Please design the plate that ties a robot's gearmotor, gear case and upright slide together. Positions are from the wheel axle, forward and up; the inner face is the datum across.

- Motor, on the inner face: axis at (-28.9, 25.1), spigot 32 mm, four M6 on 76 x 44, flange 8 mm thick.
- Gear case, on the outer face: a box from -75 to 46 and from -6 to 57.5, plus a 33 mm radius round the axle. The plate closes its grease room. Three motor screws run on into it, and one more M6 sits at (37, 3). The fourth motor screw faces the gear and must stop short.
- Case dowels, 5 mm: (-66.9, 25.1) and (37, 25.1), spacing ±0.04.
- Slide carriage, on the inner face: centre (68, 39.5), four M5 on 32 x 32.
- The axle's end washer starts 9 mm out.

The tyre, centred 77.5 mm out, pulls 240 N fore and aft and bears 300 N. The other side is mirrored. 800 a year, indoors.

One flat plate can be lid, motor seat and slide arm together. With only through features it turns over to serve the mirrored side, so all 800 are alike.

I choose 8 mm S355, which leaves 1 mm to the end washer. The tyre's pull acts 73.5 mm from the plate's middle, so it bends the arm with 240 x 73.5 = 17.6 N m. Through two carriage holes the 47 mm high arm keeps (47 - 11) x 8² / 6 = 384 mm³, which gives 46 MPa; the 300 N twist the same section, which adds about 33 MPa of shear.

The outline is laser-cut. The 32 mm seat, the dowel features and the screw holes follow in one set-up, because they set the gears' centre distance. The rear dowel has a round hole and locates the case. The front one has a 6 x 5.06 mm slot along the line of the dowels, so their spacing error can't bind. The fourth motor screw gets an M6 thread in the plate itself. Zinc plating protects the steel.

CAD program (build123d, mm):

```python
"""Motor plate. The gear case's lid, with the motor's seat in it and an arm forward to the guide's carriage."""

import math
from build123d import *

WHEEL_D = 125
AXLE_Y = -38
AXLE_Z = WHEEL_D / 2
MODULE = 1.5
PINION_TEETH = 17
GEAR_TEETH = 34
CENTRES = MODULE * (PINION_TEETH + GEAR_TEETH) / 2
LEAN = 49  # from upright: the motor lies behind and above the axle
PINION_AT = (-CENTRES * math.sin(math.radians(LEAN)), CENTRES * math.cos(math.radians(LEAN)))
MOTOR_PLATE_T = 8
MOTOR_PLATE_ARM = (80, 47, 26)
CASE_BACK, CASE_FRONT, CASE_BELOW, CASE_ABOVE = 75, 46, 6, 57.5  # from the axle
CASE_R = 33
CASE_CORNER = 6
CASE_BOLT = (37, 3)
MOTOR_BOLTS = (76, 44)
MOTOR_PILOT = 32
DOWEL_D = 5
DOWEL_SLOT = (6, DOWEL_D + 0.06)  # the rear dowel locates the motor plate; the front one only clocks it, in a slot along their line
SLIDE_Y = 30
SLIDE_Z = 102
CARRIAGE_BOLTS = (32, 32)
CLEAR = {3: 3.4, 4: 4.5, 5: 5.5, 6: 6.6, 8: 9, 10: 11, 12: 12.5, 16: 16.2}
SIDES = (-1, 1)


def grid(pitch, x=0, y=0):
    """The four corners of a rectangular hole pattern."""
    return [(x + i * pitch[0] / 2, y + j * pitch[1] / 2) for j in SIDES for i in SIDES]


LONG_BOLTS = grid(MOTOR_BOLTS, *PINION_AT)
SHORT_BOLT = LONG_BOLTS.pop(1)
CASE_DOWELS = [(PINION_AT[0] - MOTOR_BOLTS[0] / 2, PINION_AT[1]), (CASE_BOLT[0], PINION_AT[1])]


def drill(d, spots=((0, 0),), plane=Plane.XY, depth=None):
    """Holes square to a plane; right through, if no depth is given."""
    with Locations(plane), Locations(*spots):
        Hole(d / 2, depth)


def case_outline():
    """Of the right gear case and its lid, about the axle: a box over pinion and screws, and flanks that run onto the gear's round."""
    corners = [Vector(-CASE_BACK, -CASE_BELOW), Vector(CASE_FRONT, -CASE_BELOW)]
    touch = [(c.normalized() * CASE_R).rotate(Axis.Z, -s * math.degrees(math.acos(CASE_R / c.length))) for s, c in zip(SIDES, corners)]
    with BuildSketch() as outline:
        with BuildLine():
            FilletPolyline(touch[1], corners[1], (CASE_FRONT, CASE_ABOVE), (-CASE_BACK, CASE_ABOVE), corners[0], touch[0], radius=CASE_CORNER)
            ThreePointArc(touch[0], (0, -CASE_R), touch[1])
        make_face()
    return outline.sketch


lid, (length, height, end), slide = case_outline(), MOTOR_PLATE_ARM, (SLIDE_Y - AXLE_Y, SLIDE_Z - AXLE_Z)
with BuildPart() as plate:
    with BuildSketch():
        add(lid)
        with Locations((slide[0] + end, slide[1])):
            RectangleRounded(length, height, 4, align=(Align.MAX, Align.CENTER))
    extrude(amount=MOTOR_PLATE_T)
    drill(MOTOR_PILOT, [PINION_AT])
    drill(CLEAR[6], [*LONG_BOLTS, CASE_BOLT])
    drill(6, [SHORT_BOLT])
    drill(DOWEL_D, CASE_DOWELS[:1])
    with BuildSketch(), Locations(CASE_DOWELS[1]):
        SlotOverall(*DOWEL_SLOT)
    extrude(amount=MOTOR_PLATE_T, mode=Mode.SUBTRACT)
    drill(CLEAR[5], grid(CARRIAGE_BOLTS, *slide))

result = plate.part
```
